- Centre of a side brush that sweeps dirt toward a robot vacuum's mouth. Owners replace it by hand, without tools.
- Heights are above the floor.
- Drive peg: 4 mm square acetal, from 4.8 to 11 mm, with a groove 0.38 mm deep at 7 mm on two opposite flats.
- Robot's underside: 8 mm up, with a 9.6 mm hole round the peg.
- Bristles come as flat nylon tufts, 5.4 × 1 mm and 71 mm long. Their tips must sweep a radius of at least 75 mm and press on the floor.
- 150 rpm; up to 0.15 N m when jammed. Tufts strike chair legs and skirting all day, and hair gathers round the shaft.
- Volume: 200,000 a year, plus spares.

Tufts that hit chair legs need roots that give way, so the hub is moulded in TPU directly round them. Gluing or stapling would add a step and a weak joint.

Three tufts stand 120 degrees apart. Each begins 10 mm from the axis and is gripped to 18 mm by a tapering arm 3 mm thick, which bends with it. They slope down 15 degrees. Unbent, the tips would lie 5.9 − 70.5 × sin 15° = 12 mm below the floor, so they press on it in use.

The body is 22.4 mm across, with a domed underside 2.1 mm above the floor. Its top is 0.6 mm under the robot, and an 8.8 mm neck enters the hole there, which makes the way to the shaft narrow for hair.

The square hole is 4.06 mm. Two beads 0.38 mm high snap into the peg's grooves, and the soft TPU lets them out again at a pull. A small pip marks the rim.

The model, in CadQuery:

```python
"""Brush hub."""

import math
import cadquery as cq

WALL = 3.0
BASE = 10
BRUSH_R = 80.5
BRUSH_HUB_R = 11.2
BRUSH_ROOT_R = 18.2
TUFT_W = 5.4
TUFT_T = 1.0
DROOP = 15
TUFT_Z = 5.9
DOME_Z = 8
PEG_SQUARE = 4
PEG_Z = 4.8

CATCH_Z = 7  # the peg's groove and the hub's bead


def peg_catch(play):
    """Two ridges, one on each side of the square."""
    flat = PEG_SQUARE / 2
    ridge = (
        cq.Workplane("YZ")
        .polyline([
            (flat + 0.3, CATCH_Z - 1.2 - play),
            (flat - 0.35 - play, CATCH_Z - 0.3 - play),
            (flat - 0.35 - play, CATCH_Z + 0.3 + play),
            (flat + 0.3, CATCH_Z + 1.2 + play),
        ])
        .close()
        .extrude(flat + 0.1, both=True)
    )
    return ridge.union(ridge.mirror("XZ"))


TUFT_ROOT, TUFT_TURNS = 10, [0, 120, 240]
TUFT_SEAT = cq.Workplane("XY", origin=(TUFT_ROOT, 0, TUFT_Z)).transformed(rotate=(0, DROOP, 0))


def free_tufts():
    """Straight, as they are moulded in: their tips would reach 12 below the floor."""
    tuft = TUFT_SEAT.box(BRUSH_R - TUFT_ROOT, TUFT_W, TUFT_T, centered=(False, True, True))
    return [tuft.rotate((0, 0, 0), (0, 0, 1), turn) for turn in TUFT_TURNS]


def make_brush_hub():
    low, top = 2.4, DOME_Z - 0.6

    # the underside's corner at radius 6 is rounded by 20
    slope = math.atan2(1.2, BRUSH_HUB_R - 6)
    reach = 20 * math.tan(slope / 2)
    hub = (
        cq.Workplane("XZ")
        .moveTo(0, low - 0.3)
        .lineTo(6 - reach, low - 0.3)
        .tangentArcPoint(
            (6 + reach * math.cos(slope), low - 0.3 + reach * math.sin(slope)), relative=False
        )
        .lineTo(BRUSH_HUB_R, low + 0.9)
        .lineTo(BRUSH_HUB_R, TUFT_Z)
        .lineTo(BRUSH_HUB_R - 0.2, top)
        .lineTo(4.4, top)
        .lineTo(4.3, DOME_Z + WALL - 0.2)
        .lineTo(0, DOME_Z + WALL - 0.2)
        .close()
        .revolve(360, (0, 0, 0), (0, 1, 0))
    )

    root = (
        cq.Workplane("XY")
        .polyline([(8, -4.9), (BRUSH_ROOT_R, -3.4), (BRUSH_ROOT_R, 3.4), (8, 4.9)])
        .close()
        .extrude(top)
        .intersect(TUFT_SEAT.box(40, 20, 3))
    )
    for turn in TUFT_TURNS:
        hub = hub.union(root.rotate((0, 0, 0), (0, 0, 1), turn))

    pip = (
        cq.Workplane("XY", origin=(BRUSH_HUB_R, 0, low + 1))
        .rect(3.5, 1.8)
        .extrude(top - 1.2 - (low + 1))
        .edges("|Z")
        .fillet(0.5)
        .rotate((0, 0, 0), (0, 0, 1), -60)
    )
    hub = hub.union(pip)  # the pip

    socket = (
        cq.Workplane("XY", origin=(0, 0, PEG_Z - 0.2))
        .rect(PEG_SQUARE + 0.06, PEG_SQUARE + 0.06)
        .extrude(BASE + 2 - (PEG_Z - 0.2))
        .cut(peg_catch(0))
    )
    hub = hub.cut(socket)
    for tuft in free_tufts():
        hub = hub.cut(tuft)
    return hub


result = make_brush_hub()
```
